Inside a small servo, the angle of the output gear must reach a potentiometer without lost motion, though the two axes may lie 0.1 mm apart and the potentiometer should feel no side load. The coupling piece wanted here sits in a round recess of the gear, 6.6 mm across and 2.1 high, where two lugs 1.2 wide point inward from opposite sides to 4.0 mm apart. From below comes the potentiometer's 3 mm shaft, with two flats 1.5 mm apart that run through the whole recess, square to the line of the lugs. The torque is a few N mm, and the yearly need is 200,000 pieces.

Two sliding directions at right angles absorb a small offset of the axes. So this is a 6.4 mm disc with a slot for the shaft and, square to its length, a notch for each lug. The disc can move 0.2 mm each way on the shaft, and 0.1 on the lugs before it meets the recess's wall.

Turning play must be nil, which plain moulded slots can't promise. Slot and notches are therefore 0.2 mm wider than what they take, and small round ribs close the gap again: 1.41 mm between them for the 1.5 mm flats, 1.11 for the 1.2 mm lugs. They deform on assembly and bear without play.

PA6 is tough enough for ribs that yield without cracking. The disc is 1.8 mm thick, which leaves 0.3 of the recess free. Its outline is the same all the way up, so the mould is simple, and the slot is flared underneath to find the shaft.

The part in CadQuery (millimetres):

```python
"""Potentiometer key. Takes the potentiometer's flats in its slot and the gear's lugs in its notches. Crush ribs leave no play in turning; it slides along both."""

import cadquery as cq

LEAD_IN = 0.3
RIB_R, RIB_BITE, RIB_ROOM = 0.3, 0.045, 0.1  # crush ribs: their radius, their bite and the room beside them
KEY_D = 6.4
KEY_H = 1.8
KEY_LUG_W = 1.2
KEY_LUG_R = 2
POT_SHAFT, POT_FLATS = 3, 1.5

slot, back = (POT_FLATS + 2 * RIB_ROOM, POT_SHAFT + 4 * RIB_ROOM), 2 * (RIB_R - RIB_BITE)
lead_in = (
    cq.Workplane("XY")
    .rect(slot[0] + LEAD_IN, slot[1] + LEAD_IN)
    .extrude(LEAD_IN + RIB_ROOM, taper=45)
)
key = (
    cq.Workplane("XY")
    .circle(KEY_D / 2)
    .rect(*slot)
    .extrude(KEY_H)
    .rarray(2 * (KEY_LUG_R + 1 - 2 * RIB_ROOM), 1, 2, 1)
    .rect(2, KEY_LUG_W + 2 * RIB_ROOM)
    .cutBlind(KEY_H)
    .rarray(POT_FLATS + back, POT_SHAFT / 2, 2, 2)
    .circle(RIB_R)
    .extrude(KEY_H)
    .rarray(KEY_LUG_R + KEY_D / 2 - 2 * RIB_ROOM, KEY_LUG_W + back, 2, 2)
    .circle(RIB_R)
    .extrude(KEY_H)
    .cut(lead_in)
)

result = key
```
